At the back of a helicopter's battery bay, one part must hold the power socket, guide the battery's end and carry the power board. x is measured aft of the mast, height from the top of the bay's two rails.

- Rails: M3 screws at x = 98 and 138, 67 mm either side of centre. The bay is 148 mm wide and its rails end at x = 146; behind them the body's lower edges close in.
- Power socket: faces forward at x = 84, height 45. Body 38 x 14 mm, M3 screws 50 mm apart.
- Battery: two 8 mm pins, 50 mm apart at height 23, enter from the front. They must locate it before the contacts meet; the contacts float by 0.4 mm.
- Board: 76 x 112 mm, centred at x = 143, on four M3 standoffs 66 x 102 mm apart.
- Sensor socket: 12 mm thread, pointing down at x = 98.

The battery weighs 6.5 kg. A 3 g side shock puts about 96 N on the pins. 120 a year.

The sockets face forward and down and the board lies flat, so one sheet with one bend gives every face that is needed. It is 1.5 mm 5052, which bends without cracking, laser-cut first so that the holes within each face keep their distances. The heights of the wall's holes also depend on the bend, which holds them only to about 0.2 mm. That is enough for the socket, whose contacts float, but not for the pins, which have only 0.15 mm of play. The pin holes are therefore cut small and milled to size after bending, 23 mm above the floor's underside to within 0.05 mm.

The upright wall is 60 mm high and 68 mm wide. The pins pass through 8.3 mm holes in it, which gives 0.15 mm of play all round. That is less than the contacts' 0.4 mm float, so the pins take the side load and the contacts don't. They push in the plane of the wall, where it is stiff: 96 / (2 x 8 x 1.5) = 4 MPa at the hole edges.

Beside the wall the floor starts 6 mm further back, so the bend runs out to free ends. The floor is 145 mm wide and tapers behind x = 146 to stay clear of the body's lower edges.

Clinch nuts take the socket and the standoffs, because 1.5 mm is too thin to thread. A 54 x 84 mm window under the board saves about 18 g.

The model, in CadQuery:

```python
"""Power tray."""

import cadquery as cq

TRAY_T = 1.5
RAIL_X = (-68, 146)
BAY_Z = (256, 267)
POWER_TRAY_X, POWER_TRAY_SCREWS, PLUG_Z, PLUG_PITCH = (84, 182), [(x, y) for x in (98, 138) for y in (-67, 67)], 312, 50
BOARD_X = 143
BOARD_HOLES = [(x, y) for x in (-33, 33) for y in (-51, 51)]
CLINCH_D = 4.2
PAYLOAD_SOCKET_X = 98
CASE_HALF = 72.4
GUIDE_PIN = (8, 28)
GUIDE_PIN_Z = 290
GUIDE_PLAY = 0.15
CLEAR = {3: 3.4, 4: 4.5, 5: 5.5}
SIDES = (1, -1)  # right, left

PLUG_WALL_HALF, PLUG_WALL_H, PLUG_BODY = 34, 60, (38, 14)

x0, x1 = POWER_TRAY_X

plate = (
    cq.Workplane("XY")
    .polyline([(x0 + 6, -CASE_HALF), (RAIL_X[1], -CASE_HALF), (x1, -58), (x1, 58), (RAIL_X[1], CASE_HALF), (x0 + 6, CASE_HALF)])
    .close()
    .extrude(TRAY_T)
    .edges("|Z")
    .fillet(3)
    .pushPoints([(BOARD_X, 0)])
    .rect(54, 84)
    .cutThruAll()
    .pushPoints(POWER_TRAY_SCREWS)
    .circle(CLEAR[3] / 2)
    .cutThruAll()
    .pushPoints([(BOARD_X + x, y) for x, y in BOARD_HOLES])
    .circle(CLINCH_D / 2)
    .cutThruAll()
    .pushPoints([(PAYLOAD_SOCKET_X, 0)])
    .circle(12.2 / 2)
    .cutThruAll()
)

plug_wall = (
    cq.Workplane("XZ")
    .moveTo(x0 + 7, 0)
    .lineTo(x0 + 2 * TRAY_T, 0)
    .tangentArcPoint((x0, 2 * TRAY_T), relative=False)
    .lineTo(x0, PLUG_WALL_H)
    .lineTo(x0 + TRAY_T, PLUG_WALL_H)
    .lineTo(x0 + TRAY_T, 2 * TRAY_T)
    .tangentArcPoint((x0 + 2 * TRAY_T, TRAY_T), relative=False)
    .lineTo(x0 + 7, TRAY_T)
    .close()
    .extrude(PLUG_WALL_HALF, both=True)
)

plug_openings = (
    cq.Workplane("YZ", origin=(x0, 0, 0))
    .pushPoints([(0, PLUG_Z - BAY_Z[1])])
    .rect(PLUG_BODY[0] + 0.6, PLUG_BODY[1] + 0.6)
    .extrude(TRAY_T)
    .pushPoints([(side * PLUG_PITCH / 2, PLUG_Z - BAY_Z[1]) for side in SIDES])
    .circle(CLINCH_D / 2)
    .extrude(TRAY_T)
    .pushPoints([(side * PLUG_PITCH / 2, GUIDE_PIN_Z - BAY_Z[1]) for side in SIDES])
    .circle(GUIDE_PIN[0] / 2 + GUIDE_PLAY)
    .extrude(TRAY_T)
)

result = plate.union(plug_wall.cut(plug_openings))
```
